The electronics of a small ROV slide out of its tubular hull as one unit: a tray between two round bulkheads. Four of these parts tie the bulkheads together.

- The bulkheads' inner faces are 207 mm apart.
- Each has four 3.4 mm holes on a circle of 38.5 mm radius. The hull's bore is 95 mm.
- At the bow, M3 screws reach 10 mm past the bulkhead's inner face; at the stern, 9 mm.
- The unit weighs 0.5 kg and may be held by its bow end alone.
- Bare solder joints and a compass are close by.
- The vehicle must float, so weight counts.

400 a year.

Held by one end, the unit bends with 0.5 x 9.81 x 0.105 = 0.5 N m. The rods stand 54 mm apart in height, so each sees about 5 N. Strength therefore decides nothing, and the choice falls on acetal: it doesn't conduct, doesn't disturb the compass, and one rod weighs 8 g where steel would weigh 46.

The rods are sawn from 6 mm stock to 207 mm. That diameter leaves 1.5 mm of wall round an M3 thread, and 6 mm to the hull's bore. Both ends are tapped 11 mm deep, so neither the 10 mm nor the 9 mm of screw can bottom before it clamps.

The model, in FreeCAD:

```python
"""Tray rod."""

import FreeCAD as App
import Part
from FreeCAD import Vector

TRAY_L = 207
TRAY_ROD_D, TRAY_ROD_TAP_DEPTH = 6, 11
DRILL_POINT = 0.3  # a drill's cone, in diameters


def tapping(at, along, d, pitch, depth):
    """A blind tapped hole: the thread at its major diameter, and the core hole three pitches deeper."""
    core, floor = (d - pitch) / 2, depth + 3 * pitch
    thread = Part.makeCylinder(d / 2, depth, at, along)
    drill = Part.makeCylinder(core, floor - depth, at + along * depth, along)
    point = Part.makeCone(core, 0, 2 * DRILL_POINT * core, at + along * floor, along)
    return thread.fuse(drill).fuse(point)


rod = Part.makeCylinder(TRAY_ROD_D / 2, TRAY_L)
rod = rod.cut(tapping(Vector(0, 0, 0), Vector(0, 0, 1), 3, 0.5, TRAY_ROD_TAP_DEPTH))
rod = rod.cut(tapping(Vector(0, 0, TRAY_L), Vector(0, 0, -1), 3, 0.5, TRAY_ROD_TAP_DEPTH))

result = rod
Part.show(result)
```
